An interferometer and its aiming mount, about 2 kg together, must be raised above the granite base of a wafer stage so that the beams meet a reflector on the table. The datum is the base's top under the middle of the instrument, with x along the beams: the base has M6 threads at x -34 and 30, y ±56, and the mount's underside belongs at z 19, held by M4 screws at x ±61, y ±52. At x 65, y 0 the mount has a spring and a screw head, 7 mm wide, that hang 14 mm below it, and a stop block on the base begins at x 76.5; the room is kept at 20 ±1 °C, and 20 a year are needed.

The job is to fill 19 mm of height stiffly and to join two different screw patterns. A solid plate does both, milled from 6061-T6 and anodised. One degree lengthens its height by 19 x 0.000023 = 0.0004 mm, which only shifts the beams' height by that much.

It measures 161 x 138 mm, so both screw patterns fall inside it, and it ends 1 mm short of the stop block.

The M6 holes are counterbored 7 mm deep, so the 6 mm heads stay below the face that carries the mount. The M4 threads are 12 mm deep, three diameters, and blind.

The mount's spring and screw head need 14 mm below the mount. A 10 mm hole right through gives them that depth and 1.5 mm all round, and it is simpler to drill than a flat-bottomed pocket.

CAD program (FreeCAD, mm):

```python
"""Spacer plate."""

import FreeCAD as App
import Part
from FreeCAD import Vector

BOTH = (-1, 1)
METRIC = {3: (0.5, 3.4, 6.2, 5.5, 2.5), 4: (0.7, 4.5, 8.2, 7, 3), 5: (0.8, 5.5, 10, 8.5, 4),
          6: (1, 6.6, 11, 10, 5), 8: (1.25, 9, 14, 13, 6)}
CORNER = 8
SPACER_X = (-85.5, 75.5)
SPACER_W = 138
SPACER_T = 19
SPACER_HOLES = [Vector(x, s * 56, SPACER_T) for x in (-34, 30) for s in BOTH]
EAR_HOLES = [Vector(s * 61, t * 52, SPACER_T) for s in BOTH for t in BOTH]
BALL_X = 65


def holes(piece, mouths, d, depth):
    return piece.cut([Part.makeCylinder(d / 2, depth, mouth, Vector(0, 0, -1)) for mouth in mouths])


def screw_holes(piece, mouths, m, depth, head=0):
    """Clearance holes, counterbored so deep for the head."""
    piece = holes(piece, mouths, METRIC[m][1], depth)
    if head:
        piece = holes(piece, mouths, METRIC[m][2], head)
    return piece


x0, x1 = SPACER_X
y = SPACER_W / 2
outline = Part.makePolygon([
    Vector(x0 + CORNER, -y, 0),
    Vector(x1, -y, 0),
    Vector(x1, y, 0),
    Vector(x0 + CORNER, y, 0),
    Vector(x0, y - CORNER, 0),
    Vector(x0, -y + CORNER, 0),
    Vector(x0 + CORNER, -y, 0),
])
spacer = Part.Face(outline).extrude(Vector(0, 0, SPACER_T))
spacer = screw_holes(spacer, SPACER_HOLES, 6, SPACER_T, 7)
spacer = holes(spacer, EAR_HOLES, 4, 12)
spacer = holes(spacer, [Vector(BALL_X, 0, SPACER_T)], 10, SPACER_T)  # room for the pivot's spring

result = spacer
Part.show(result)
```
